- Shields the ABS wall of a recess in which a dispensing crossbar parks. Water, methanol and acetonitrile may splash on it.
- Datum: x from the recess's middle, h above its lower edge.
- The wall is flat, 86 mm high and about 274 mm wide. A steel frame behind it has M3 threads at (x,h) (±95,36), (-95,78), (-25,78) and (45,78); the screws clamp the wall to the frame through this part.
- At the three upper points, tubing clamps 8 × 13.5 mm press on this part's face.
- The parked crossbar stands 4.1 mm from the wall at its nearest and may overrun by 2.3 mm. In front of the two lower threads it is at least 7.3 mm from the wall, and it does not reach the three upper points.
- 1,500 a year.

Acetonitrile attacks ABS, so the shield has to be something it leaves alone and that wipes clean: stainless steel 304. The crossbar sets the thickness. From 4.1 mm, an overrun of 2.3 mm leaves 1.8 mm, and a 0.8 mm sheet keeps 1 mm of that free. The lower screws' pan heads stand 2.4 mm higher, but there the crossbar is 7.3 mm away, which leaves them 1.8 mm.

So thin a sheet needs no folds here, because the wall backs it everywhere. It stays a flat laser-cut blank, 244 × 83 mm with 2 mm corners, and clears the recess's upper and lower edges by 1 to 2 mm. About 15 mm of wall stays bare at each end, where a splash has to be wiped off. Cutting from a drawing also saves a blanking tool.

Five 3.4 mm holes match the frame's threads. The panel spreads the screws' pressure over the plastic wall behind it, and gives the tubing clamps a hard, flat face to squeeze against.

The part in CadQuery (millimetres):

```python
"""Splash panel. Here z is the brief's h + 287; the recess's wall is at y = 116, and the crossbar is on the side of smaller y."""

import cadquery as cq

SIDES = (-1, 1)
CLEAR = {2: 2.4, 2.2: 2.6, 2.5: 2.9, 2.9: 3.4, 3: 3.4, 4: 4.5}  # clearance holes
RECESS_Y = 116
PANEL_X, PANEL_Z, PANEL_T = 122, (289, 372), 0.8
PANEL_SCREWS = [(s * 95, 323) for s in SIDES]  # behind the crossbar, just above a ridge on its back; any lower, and it would strike their heads on an overrun
PANEL_CLAMPS = [(x, 365) for x in (-95, -25, 45)]  # the tube clamps hold the panel's top

panel = (
    cq.Workplane("XZ", origin=(0, RECESS_Y, sum(PANEL_Z) / 2))
    .rect(2 * PANEL_X, PANEL_Z[1] - PANEL_Z[0])
    .extrude(PANEL_T)
    .edges("|Y")
    .fillet(2)
    .faces("<Y")
    .workplane(origin=(0, 0, 0))
    .pushPoints(PANEL_SCREWS + PANEL_CLAMPS)
    .hole(CLEAR[3])
)

result = panel
```
